A pneumatic drive turns a valve shaft by a pinion, and this part brings the piston's force to it. Positions run along the part's axis from the point beside the shaft, with the piston at its start. The pinion has module 2, 26 teeth and a width of 20 mm, and its axis is 34 mm away. With the piston at its start, one pinion tooth is centred at 260° about that axis, counted from the plus direction, with this part at 90°. The 17 mm thick piston has its front face at −140.5 mm and moves 56.7 mm in the plus direction. Bushes of 22 mm bore lie from −83.8 to −45 mm and from 29 to 43 mm; a rod seal occupies −80.8 to −76.8 mm. The far end moves into a blind tube of 23 mm bore that ends at 101 mm, where no air may be trapped. The piston pushes with up to 3.5 kN at 7 bar, and pulls with up to 3.25 kN on its way back. The part works in air, up to 80 °C, and 600 are made a year.

Rack and piston rod are one piece here: a 21.94 mm bar of 42CrMo4, turned, with cut teeth, then nitrided and ground so that it slides in its bushes and under the seal.

- **Teeth:** the pitch line lies 34 − 26 = 8 mm off the rod's axis. Fourteen gaps from −70.9 to 10.8 mm cover the stroke with about two teeth over at each end. Taking 15 mm of width, 3,519/(15 × 2 × 0.48) = 244 MPa at a tooth's root.
- **Flat:** the tips lie on a flat that starts at −74.5 mm, 2.3 mm past the seal. As the rod only moves away from there, the seal always runs on a full round. The flat continues to the end and vents the blind tube.
- **Piston end:** an M12 thread, 16 mm long with its relief, stays within the 17 mm piston. The push goes through the shoulder; the 9.4 mm relief sees the pull on the way back, 3,250/69.4 = 47 MPa.
- **Length:** the rod ends at 42 mm, so at full stroke it stops 2.3 mm short of the tube's floor.

The model, in build123d:

```python
"""Rack rod."""

from math import pi, radians, tan
from build123d import *

SHUT = 260
MODULE = 2
TEETH = 26
BACKLASH = 0.1
PITCH_R = MODULE * TEETH / 2
RACK_Y = 34
MOUTH_X = -175
COVER_X = MOUTH_X + 8
COVER_T = 9.5
PISTON_X = COVER_X + COVER_T
PISTON_L = 17
ROD_D, ROD_PLAY, ROD_THREAD = 22, 0.06, 16
ROD_X, ROD_END = PISTON_X + PISTON_L, 42
RACK_FLAT = -74.5  # the flat runs from here to the end, where it vents the tube
MESH_X = -PITCH_R * radians((SHUT - 90) % (360 / TEETH))
RACK_GAPS = [MESH_X + k * pi * MODULE for k in range(-11, 3)]
ROD_RELIEF = (9.4, ROD_X - 1.5, 3)


def turned(*points):
    """A profile of (radius, z), revolved about z."""
    with BuildPart(mode=Mode.PRIVATE) as part:
        with BuildSketch(Plane.XZ):
            with BuildLine():
                Polyline(*points, close=True)
            make_face()
        revolve()
    return part.part


def groove(r, root_d, z, width):
    """Profile points of a square groove about z, rising."""
    return [(r, z - width / 2), (root_d / 2, z - width / 2), (root_d / 2, z + width / 2), (r, z + width / 2)]


def centre_hole(z):
    return [(3 * tan(radians(30)), z), (0, z - 3)]


r, tip, pitch = (ROD_D - ROD_PLAY) / 2, ROD_X - ROD_THREAD, PITCH_R - RACK_Y
with BuildPart() as rod:
    add(turned((0, tip), (5, tip), (6, tip + 1), *groove(6, *ROD_RELIEF)[:3], (r - 0.6, ROD_X), (r, ROD_X + 2), (r, ROD_END - 1), (r - 1, ROD_END), *centre_hole(ROD_END)))
    with BuildSketch(Plane.YZ):
        with Locations((pitch - MODULE, RACK_FLAT)):
            Rectangle(5, ROD_END - RACK_FLAT, align=(Align.MAX, Align.MIN))
        with Locations([Location((pitch - MODULE, z), -90) for z in RACK_GAPS]):
            Trapezoid(pi * MODULE / 2 + BACKLASH + 2 * MODULE * tan(radians(20)), 2.25 * MODULE, 70, align=(Align.CENTER, Align.MIN))
    extrude(amount=ROD_D, both=True, mode=Mode.SUBTRACT)

result = rod.part
```
